A motor and several cable plugs stick out of the side of a robot's elbow. They need a light cover that a fitter can take off.

Datum: the motor's axis on the housing's flat side; x toward the wrist, z up.

- The motor is 130 mm square and stands 109 mm proud.
- Its two sockets face +x, 85 mm from the axis, 34 and 79 mm proud. Plugs and bent cables need room beyond them.
- Four more cable plugs stand on a small plate on the housing, x 68 to 158 and z 66 to 125. Their cables loop out to about 75 mm proud.
- The housing's opening spans x −73 to 215 and z −88 to 115.
- The housing offers M5 threads at (131, −142), (186, 101), (−62, 107) and (−88, −88).
- Foam under the rim, 2.5 mm thick when free, keeps dust out; it must be squeezed evenly and not crushed. IP40 is the least: nothing 1 mm thick may get in.
- No load beyond knocks and the arm's own motion. 300 a year.

At 300 a year a large injection mould would not pay, so the cover is vacuum formed in ABS over one male tool. The form has about 2.5 times the area of its outline, so a 2.3 mm sheet would thin to about 1 mm. The sheet is therefore 6 mm thick, which leaves about 2.4 mm on average (6 / 2.5): more on top, where it touches the tool first, and less down the walls. The model has an even wall of 2.3 mm.

The form is 130 mm high, which leaves about 20 mm over the motor's end. Its outline reaches out toward +x for plugs and cables. Walls with 3° of draft and a 6 mm top radius let it leave the tool.

The screws lie near the rim, so a flute 22 mm wide runs down the wall to each, with room for a washer and a key. The holes are Ø7.5, to pass 7 mm metal sleeves. Screws tighten on the sleeves, so they neither crack the ABS nor crush the foam. Sleeves of 4 mm suit a rim of 2.3 mm, where they squeeze the foam from 2.5 to 1.7 mm; under a 1 mm rim it would not be squeezed at all. The average doesn't tell how thick the rim itself comes out, so it is measured at the screws on the first covers formed, and the sleeves are cut 1.7 mm longer than it is thick.

The model, in FreeCAD:

```python
"""Elbow cover. x points toward the wrist, y down and z out from the housing; z = 0 is the rim's underside, which lies on the foam, 1.7 mm off the housing's flat side."""

import math

import FreeCAD as App
import Part
from FreeCAD import Vector


def polar(radius, angle, centre=(0, 0)):
    return Vector(centre[0] + radius * math.cos(math.radians(angle)), centre[1] + radius * math.sin(math.radians(angle)), 0)


COVER_H, COVER_T, COVER_DRAFT, COVER_FLUTE, COVER_BLEND, COVER_LIP = 130, 2.3, 3, 22, 14, 1  # a 6 mm sheet thins to about this wall, on average
LIMITER = (5.3, 7, 4)  # the cover's screws tighten on these sleeves: bore, outside, length, which is cut to suit the formed rim
COVER_PLAN = [(0, 0, 132), (60, -80, 102), (232, 42, 24), (110, 122, 40)]
COVER_BOLTS = [(131, -142), (186, 101), (-62, 107), (-88, -88)]


def disc(d, spot):
    """A round face, whose seam points away from the origin."""
    circle = Part.makeCircle(d / 2, Vector(math.hypot(*spot), 0, 0))
    turn = math.degrees(math.atan2(spot[1], spot[0]))
    return Part.Face(Part.Wire(circle)).rotated(Vector(0, 0, 0), Vector(0, 0, 1), turn)


def belted(circles):
    """The outline of a band drawn round circles (u, v, radius), listed anticlockwise."""
    pairs = list(zip(circles, circles[1:] + circles[:1]))
    normals = [math.degrees(math.atan2(b[1] - a[1], b[0] - a[0]) - math.acos((a[2] - b[2]) / math.dist(a[:2], b[:2]))) for a, b in pairs]
    edges = []
    for k, (a, b) in enumerate(pairs):
        before, after = normals[k - 1], normals[k]
        edges.append(Part.Arc(*[polar(a[2], angle, a) for angle in (before, before + (after - before) % 360 / 2, after)]).toShape())
        edges.append(Part.LineSegment(polar(a[2], after, a), polar(b[2], after, b)).toShape())
    return Part.Face(Part.Wire(edges))


def elbow_cover_form(inset):
    """The formed shape, with a flute down to each screw."""
    plan = belted([(x, z, r - COVER_LIP - COVER_BLEND) for x, z, r in COVER_PLAN])
    plan = plan.cut([disc(COVER_FLUTE + 2 * COVER_BLEND, spot) for spot in COVER_BOLTS]).Faces[0]
    height = COVER_H - inset
    narrowing = height * math.tan(math.radians(COVER_DRAFT))
    bottom = plan.makeOffset2D(COVER_BLEND - inset).Wires[0]
    top = plan.makeOffset2D(COVER_BLEND - inset - narrowing).Wires[0].translated(Vector(0, 0, height))
    form = Part.makeLoft([bottom, top], True, True)
    return form.makeFillet(6 - inset, [e for e in form.Edges if e.CenterOfMass.z > height - 0.01])


rim = belted(COVER_PLAN).extrude(Vector(0, 0, COVER_T))
cover = elbow_cover_form(0).fuse(rim).removeSplitter()
cover = cover.cut(elbow_cover_form(COVER_T))
cover = cover.mirror(Vector(0, 0, 0), Vector(0, 1, 0))  # turns y to point down, as the cover stands on the housing

screws = [Part.makeCylinder((LIMITER[1] + 0.5) / 2, COVER_T, Vector(x, -z, 0)) for x, z in COVER_BOLTS]
result = cover.cut(screws)
Part.show(result)
```
